Please design the arm that joins an exoskeleton's strut to its shoulder hinge. Datum is the strut's axis at the hinge's mid-height; x runs horizontally toward the hinge.

The strut is an upright aluminium tube of 15.9 mm that ends 13 above datum. It has a 4 mm cross-pin hole 4 above datum, horizontal and square to x. The hinge's metal yoke is a bar 12.7 deep, 19.05 wide and 66 high, centred on datum height, with its front face at x = 73.3. Two M8 screw heads, 13 across and 8 high, stand behind it at 26 above and below. It is held by M4 screws at 10 above and below. The hinge's upright axis lies at x = 109.3; there it brings 38 Nm about any horizontal axis and 200 N downward. It must come off the strut for service. Used indoors, two a year.

The yoke sits in a pocket as deep as itself, so a twist about x passes through faces: 6 x 38,000 / (12.7 x 66²) = 4 MPa on the pocket's sides. The walls there stand 12.7 mm high, and at the pocket's ends this pressure bends them most. A head 30 mm wide would leave them 5.3 mm thick, with up to 3 x 4.1 x 12.7² / 5.3² = 71 MPa, and sintered nylon breaks at about 48 MPa. So the head is 40 mm wide: its walls are 10.3 mm thick and bend with up to 3 x 4.1 x 12.7² / 10.3² = 19 MPa. How far the pocket's 3.7 mm end walls relieve them is not known, and the sum leaves that out. When the hinge tips forward, the 200 N add their pull 49 mm in front of the pocket's floor, and the upper M4 screw holds (38,000 + 200 x 49) x 43 / (43² + 23²) = 860 N. Walls and inserts need a load test.

The strut enters a blind socket 66 mm deep. A slit and two M5 screws clamp it, and the cross pin fixes its angle. Between socket and head runs a 20 mm web, pocketed to 6 mm in the middle to save weight. Round recesses behind the yoke clear the M8 heads, and threaded inserts take the M4 screws.

Socket, slit, web and pockets in one piece would mean several milling set-ups. Sintered nylon needs none, and it is printed with the web flat.

The model, in build123d:

```python
"""Strut link, modelled about the strut's axis at the hinge's mid-height, x toward the hinge. HINGE and STRUT_KNEE are places on the wearer: forward, left, up."""

import math
from build123d import *

X, Y, Z = Vector(1, 0, 0), Vector(0, 1, 0), Vector(0, 0, 1)  # toward the hinge, level and square to that, up
SIDES = (1, -1)
CUT = Mode.SUBTRACT
CLEAR = {3: 3.4, 4: 4.5, 5: 5.5, 6: 6.6, 8: 9}  # clearance holes
NUT = {3: (5.5, 2.4), 4: (7, 3.2), 5: (8, 4.7), 6: (10, 5.2)}  # across flats, height
PRINT_PLAY = 0.3
HINGE = Vector(-99, -243, 522)  # middle of the shoulder hinge
STRUT_D = 15.875
STRUT_PIN_Z = 4
STRUT_KNEE = Vector(-158, -151, 182)
STRUT_TOP = 535
EYE_L, EYE_BALL_W = 36, 12  # M8 rod end, ISO 12240-4
POST_L = 40
LINK_CLAMP_X, LINK_CLAMP_Z, LINK_CLAMP_HALF = -16, (-44, -16), 8
YOKE_T, YOKE_W, YOKE_L, YOKE_SCREW_Z = 12.7, 19.05, 66, 10
LINK_HEAD_HALF = 20  # leaves walls of 10.3 beside the yoke, which take the shoulder's torque


def frame(origin, z=Z, x=None):
    return Location(Plane(origin=origin, z_dir=z, x_dir=x))


def polar(r, angle, centre=(0, 0)):
    return centre[0] + r * math.cos(math.radians(angle)), centre[1] + r * math.sin(math.radians(angle))


LINK_SPAN = Vector(HINGE.X - STRUT_KNEE.X, HINGE.Y - STRUT_KNEE.Y, 0)
STRUT_PIN = frame((0, 0, STRUT_PIN_Z), Y)
LINK_FACE, EYE_Z = LINK_SPAN.length - EYE_L, (POST_L + EYE_BALL_W) / 2


def outline(*corners):
    """A face through (x, y) or (x, y, corner radius)."""
    points, bends = [Vector(*c[:2]) for c in corners], []
    for k, (p, c) in enumerate(zip(points, corners)):
        a, b, r = (points[k - 1] - p).normalized(), (points[(k + 1) % len(points)] - p).normalized(), c[2] if len(c) > 2 else 0
        half = math.radians(a.get_angle(b)) / 2
        bends.append((p + a * (r / math.tan(half)), p + (a + b).normalized() * (r / math.sin(half) - r), p + b * (r / math.tan(half))) if r else (p, None, p))
    edges = []
    for (first, middle, last), following in zip(bends, bends[1:] + bends[:1]):
        edges += [Edge.make_three_point_arc(first, middle, last)] if middle is not None else []
        edges += [Edge.make_line(last, following[0])] if (last - following[0]).length > 1e-6 else []
    face = Face(Wire(edges))
    return face if face.normal_at().Z > 0 else -face


def box_face(x0, x1, y0, y1, r=0):
    return outline((x0, y0, r), (x1, y0, r), (x1, y1, r), (x0, y1, r))


def prism(face, start, end, plane=Plane.XY, mode=Mode.ADD, edge=0):
    """Extrudes a face of that plane from start to end, with its rims rounded by edge."""
    solid = Solid.extrude(face.moved(Pos(0, 0, min(start, end))), Z * abs(end - start))
    if edge:
        rims = solid.edges().group_by(Axis.Z)
        solid = solid.fillet(edge, rims[0] + rims[-1])
    add(solid.moved(Location(plane)), mode=mode)


def disc(d, x=0, y=0):
    return Face(Wire.make_circle(d / 2, Plane((x, y, 0))))


def slot(a, b, width):
    a, b = Vector(*a), Vector(*b)
    along = (b - a).normalized() * (width / 2)
    across = Z.cross(along)
    return outline(*((p.X, p.Y, width / 2) for p in (a - along - across, b + along - across, b + along + across, a - along + across)))


def hexagon(flats):
    return outline(*(polar(flats / math.sqrt(3), 60 * k) for k in range(6)))


def turned(profile, place=Pos(), mode=Mode.ADD):
    """Revolves (radius, height) corners about the place's z."""
    add(Solid.revolve(outline(*profile).moved(Location(Plane.XZ)), 360, Axis.Z).moved(place), mode=mode)


def boss(d, start, end, place=Pos(), mode=Mode.ADD):
    add(Solid.make_cylinder(d / 2, abs(end - start), Plane((0, 0, min(start, end)))).moved(place), mode=mode)


def bore(d, start, end, place=Pos()):
    boss(d, start, end, place, CUT)


def block(x0, x1, y0, y1, z0, z1, mode=Mode.ADD):
    prism(box_face(x0, x1, y0, y1), z0, z1, mode=mode)


def nut_pocket(d, start, end, place):
    prism(hexagon(NUT[d][0] + 0.3), start, end, Plane(place), CUT)


def insert_hole(d, length, place):
    """For a heat-set insert, with room for the screw's tip below it."""
    bore(d + 1, 0, -length, place)
    bore(d + 0.4, -length, -length - 2, place)


SIDE_VIEW = Plane.XZ  # x toward the hinge, y up, extruded toward -y

socket, low, high = STRUT_TOP - HINGE.Z, -53, EYE_Z + 11
web = outline((-25, low, 8), (10, low, 6), (24, -26, 30), (LINK_FACE - 8, -26), (LINK_FACE - 8, high - 1), (36, high - 1, 60), (-25, 8, 12))
with BuildPart() as link:
    prism(web, -LINK_CLAMP_HALF - 2, LINK_CLAMP_HALF + 2, SIDE_VIEW, edge=4)
    prism(disc(28), low + 1, socket + 6, edge=3)
    prism(outline((LINK_FACE - 26, -LINK_HEAD_HALF, 11), (LINK_FACE, -LINK_HEAD_HALF, 2.5), (LINK_FACE, LINK_HEAD_HALF, 2.5), (LINK_FACE - 26, LINK_HEAD_HALF, 11)), -high, high, edge=2)
    for s in SIDES:
        prism(outline((17, -14, 4), (LINK_FACE - 28, -17, 4), (LINK_FACE - 28, 27, 4), (17, 16, 4)), s * 3, s * 12, SIDE_VIEW, CUT)
    prism(slot((28, -7), (36, -8), 7), -4, 4, SIDE_VIEW, CUT)
    r = (STRUT_D + PRINT_PLAY) / 2
    turned([(0, socket), (r, socket), (r, low + 2), (r + 1, low + 1), (r + 1, low - 1), (0, low - 1)], mode=CUT)
    block(-26, 0, -0.75, 0.75, low - 1, -4, CUT)
    bore(4 + PRINT_PLAY, -15, 15, STRUT_PIN)
    for z in LINK_CLAMP_Z:
        place = frame((LINK_CLAMP_X, 0, z), -Y, X)
        bore(CLEAR[5], -15, 15, place)
        bore(10.2, LINK_CLAMP_HALF, 15, place)
        nut_pocket(5, -LINK_CLAMP_HALF + 1, -15, place)
    floor, half, end = LINK_FACE - YOKE_T, (YOKE_W + PRINT_PLAY) / 2, YOKE_L / 2 + PRINT_PLAY
    block(floor, LINK_FACE, -half, half, -end, end, CUT)  # for the yoke
    for s in SIDES:
        bore(13.6, 0, -8.5, frame((floor, 0, s * EYE_Z), X))
        insert_hole(4, 8, frame((floor, 0, s * YOKE_SCREW_Z), X))

result = link.part
```
